- Closes the motor end of a robot joint and is removed to change the electronics.
- Datum: the joint's axis (z), with z = 0 at the level of the housing's side port, which points along +x.
- Housing rim: the slanted plane z = 38 + x·tan 25°. The barrel there is R50 less 1.2° of taper from z = 2, with a 3.2 wall.
- A soft gasket lies on the rim and must be held to a height of 2.
- Three posts with M2.5 threads end at z = 75.6, on Ø40, at 60°, 180° and 300°.
- Leads arch up to z = 79.2.
- A stick-on disc, Ø50 x 0.5, has to cover the screws.
- Splashes to IP54, knocks by hand.
- Room: up to z = 90.
- 1,200 a year.

1,200 a year carry a mould, and ABS gives a clean visible surface. The cap carries the barrel's 1.2° taper on, which is also its draft, and it parts at the slanted rim.

The top lies at z = 82. With a 2.4 wall the inside is at 79.6, just clear of the leads. The top edge is rounded to 11.

At the rim the wall thins to a 0.9 skirt that hides the gasket. The step behind it sits 2 above the housing's rim and squeezes the gasket, while the skirt itself stays 0.4 clear. Four ribs run on 4 mm past the rim and lead the cap into the housing, with about 0.5 of play a side at the rim and more at their tips. The screws centre it more closely, with just under 0.2 a side in their holes. All four are 0.8 thick at the tip and have 0.25° of draft a side, which gives the two long ones 1.3 under the top, or 55% of the wall. With 1 at the tip and 0.55° a side these would reach 2.1, nearly 90% of the wall, and leave sink marks on the visible side. For so little draft, the ribs' grooves in the mould's core are polished lengthwise.

Three bosses stand on the posts, so the posts and not the screws set the gasket's height. The screw heads sink into wells with a 2 mm floor, under a shallow recess for the disc. A Ø9 hole also lies under the disc.

CAD program (build123d, mm):

```python
"""Large cap."""

import math
from dataclasses import dataclass
from build123d import *

@dataclass(frozen=True)
class Size:
    """One size of joint. Its housing's z runs from the output to the cap, and x out through the side port."""

    name: str
    r: float  # barrel
    band: float  # radius at the seams
    nose: float  # port axis to the output face
    top: float  # port axis to the top of the cap
    neck: float  # joint axis to the port's band
    seam: float  # height of the cap's seam on the axis
    slant: float  # of that seam
    gear: int
    cup_d: float
    cup_length: float
    cup_pcd: float
    cup_screws: int
    cup_thread: int
    gear_width: float
    gear_pcd: float
    gear_screws: int
    stator_d: float  # the ring gear has the same diameter
    stator_bore: float
    stack: float
    roller_d: float  # crossed roller bearing
    race_d: float  # its inner ring
    case_screws: int
    output_pcd: float
    output_screws: int
    seam_screws: int
    brake_d: float
    rated: float  # Nm; no more than the gear set's rating
    peak: float

    seat = property(lambda j: j.band - BAND_THICK)
    spigot = property(lambda j: j.seat - LIP_WALL)
    case_r = property(lambda j: j.stator_d / 2 + CASE_WALL)
    stack_at = property(lambda j: STACK_END - j.stack)
    coil_floor = property(lambda j: j.stack_at - END_TURN - 1)  # the middle wall's back, under the end turns
    dowel_angle = property(lambda j: 360 / j.seam_screws * (j.seam_screws // 4))  # on the flank, between two seam screws
    case_pcd = property(lambda j: j.roller_d - 7)
    boss_d = property(lambda j: math.ceil(j.cup_pcd + CAP_HEAD[j.cup_thread][0]))  # the flexspline's boss
    pilot_d = property(lambda j: j.stator_d + 1)  # the output bearing's spigot in the stator support
    o_ring = property(lambda j: (j.pilot_d + 3, 1))
    lead_r = property(lambda j: j.stator_d / 2 - 0.6)  # where the motor's wires pass the rear plate and the brake
    wall = property(lambda j: ROLLER_BACK + j.cup_length)  # output face to the stator support's middle wall


LARGE = Size("Large", r=50, band=48.5, nose=61, top=82, neck=58, seam=38, slant=25,
             gear=20, cup_d=51, cup_length=28, cup_pcd=24, cup_screws=8, cup_thread=5, gear_width=7.5, gear_pcd=62, gear_screws=16, stator_d=70, stator_bore=44, stack=20,
             roller_d=90, race_d=64, case_screws=12, output_pcd=54, output_screws=16, seam_screws=12, brake_d=56, rated=52, peak=82)
WALL = 3.2
BARREL_TAPER = 1.2
TAPER_FROM = 2
BAND_THICK = 1.5
LIP_WALL = 3
CAP_WALL, CAP_EDGE, CAP_GAP = 2.4, 11, 0.4
CAP_RIBS = (55, 135, 225, 305)
DISC_D = 50
DISC_THICK = 0.5
GASKET_GAP = 2
CAP_SKIRT = 0.9
ROLLER_BACK = 14
CASE_WALL = 2.2
STACK_END = 33.5
END_TURN = 3.5
BRAKE_AT = 45
BRAKE = 12
BOARD = 1.6
POST_PCD = 40
POST_PHASE = 60
ENCODER_POST = 6
BOARD_POST = 16
CAP_POST = 20
ENCODER_AT, BOARD_AT = (BRAKE_AT + BRAKE + post for post in (ENCODER_POST, BOARD_POST))
SOCKETS = {"side bus": (17.5, -1), "bore bus": (-6.5, 15.5), "side control": (10.5, 3), "bore control": (2, 15.5),
           "motor": (17.5, -9.5), "brake": (22, 7), "encoder": (20.5, 13), "keypad": (-11.5, 7)}
CAP_HEAD = {2: (3.8, 1.5), 2.5: (4.5, 2), 3: (5.5, 2.5), 4: (7, 3), 5: (8.5, 4), 6: (10, 5)}  # ISO 4762: head and key


def tan(angle):
    return math.tan(math.radians(angle))


def polar(r, angle, z=0):
    return Vector(r * math.cos(math.radians(angle)), r * math.sin(math.radians(angle)), z)


def circle_of(pcd, count, z=0, phase=0):
    return [polar(pcd / 2, phase + 360 * k / count, z) for k in range(count)]


def chamfered(section):
    """The corners of a section whose points are (r, z) or (r, z, chamfer)."""
    corners = []
    for k, (r, z, *size) in enumerate(section):
        if not size:
            corners.append((r, z))
            continue
        for other in (section[k - 1], section[(k + 1) % len(section)]):
            share = size[0] / math.dist((r, z), other[:2])
            corners.append((r + (other[0] - r) * share, z + (other[1] - z) * share))
    return corners


def sketch(section, rounds=None):
    """A half section to revolve about z; rounds gives a radius to numbered corners."""
    with BuildSketch(Plane.XZ, mode=Mode.PRIVATE) as half:
        Polygon(*chamfered(section), align=None)
        for corner, radius in (rounds or {}).items():
            fillet(half.vertices().sort_by_distance((*section[corner], 0))[0], radius)
    return half.sketch


def turned(section, rounds=None):
    with BuildPart(mode=Mode.PRIVATE) as part:
        revolve(sketch(section, rounds), Axis.Z)
    return part.part


def barrel_r(j, z):
    return j.r - tan(BARREL_TAPER) * max(z - TAPER_FROM, 0)


def seam_plane(j, lift=0):
    normal = polar(1, 90 + j.slant)
    return Plane((0, 0, j.seam), x_dir=(normal.Y, 0, -normal.X), z_dir=(normal.X, 0, normal.Y)).offset(lift)


def posts(z):
    return circle_of(POST_PCD, 3, z, POST_PHASE)


def post_top(j):
    return j.wall + BOARD_AT + BOARD + CAP_POST - j.nose


def cap_body(j, inset=0):
    top = j.top - inset
    return turned([(0, TAPER_FROM), (j.r - inset, TAPER_FROM), (barrel_r(j, top) - inset, top), (0, top)], {2: CAP_EDGE - inset})


def cap_rib(j, angle):
    """A rib that runs on past the rim and leads the cap into the housing. It stays under 60% of the wall, against sink marks"""
    rim = j.seam + polar(j.r - WALL, angle).X * tan(j.slant)
    low, high, bore = rim - 4, j.top - 1, barrel_r(j, rim) - WALL - 0.4
    with BuildPart(mode=Mode.PRIVATE) as relief:
        revolve(sketch([(bore - 0.6, low - 1), (j.r, low - 1), (j.r, rim + 4), (bore + 0.3, rim + 4)]), Axis.Z)
        split(bisect_by=seam_plane(j, GASKET_GAP), keep=Keep.BOTTOM)
    with BuildPart(mode=Mode.PRIVATE) as rib:
        for z, thick in ((low, 0.8), (high, 0.8 + 2 * tan(0.25) * (high - low))):
            with BuildSketch(Plane(Rot(Z=angle) * Pos(barrel_r(j, z) - WALL - 2.3, 0, z))):
                Rectangle(4.5, thick, align=(Align.MIN, Align.CENTER))
        loft(ruled=True)
        add(relief.part, mode=Mode.SUBTRACT)
        add(cap_body(j, CAP_WALL / 2 + 0.3), mode=Mode.INTERSECT)
    return rib.part


def cap_room(j):
    """What the mould's core forms: the hollow with the gasket's rebate, less the screw bosses"""
    boss = turned([(0, post_top(j)), (4, post_top(j)), (4.2, j.top), (0, j.top)])
    with BuildPart(mode=Mode.PRIVATE) as room:
        add(cap_body(j, CAP_SKIRT))
        split(bisect_by=seam_plane(j, GASKET_GAP), keep=Keep.BOTTOM)
        add(cap_body(j, CAP_WALL))
        add([Pos(*p) * boss for p in posts(0)], mode=Mode.SUBTRACT)
    return room.part


j = LARGE

floor = post_top(j) + 2
well = turned([(0, floor - 3), (1.4, floor - 3), (1.5, floor), (2.5, floor), (2.65, j.top), (0, j.top)])
with BuildPart() as cap:
    add(cap_body(j))
    add(cap_room(j), mode=Mode.SUBTRACT)
    split(bisect_by=seam_plane(j, CAP_GAP), keep=Keep.TOP)
    add([cap_rib(j, angle) for angle in CAP_RIBS])
    with BuildSketch(Plane.XY.offset(j.top)):
        Circle(DISC_D / 2 + 0.3)
    extrude(amount=-DISC_THICK, taper=10, mode=Mode.SUBTRACT)
    add([Pos(*p) * well for p in posts(0)], mode=Mode.SUBTRACT)
    with BuildSketch(Plane.XY.offset(j.top)), Locations(SOCKETS["keypad"]):  # for the plug of a keypad; this joint has a plain disc instead
        Circle(4.5)
    extrude(amount=-CAP_WALL - 0.5, taper=3, mode=Mode.SUBTRACT)

result = cap.part
```
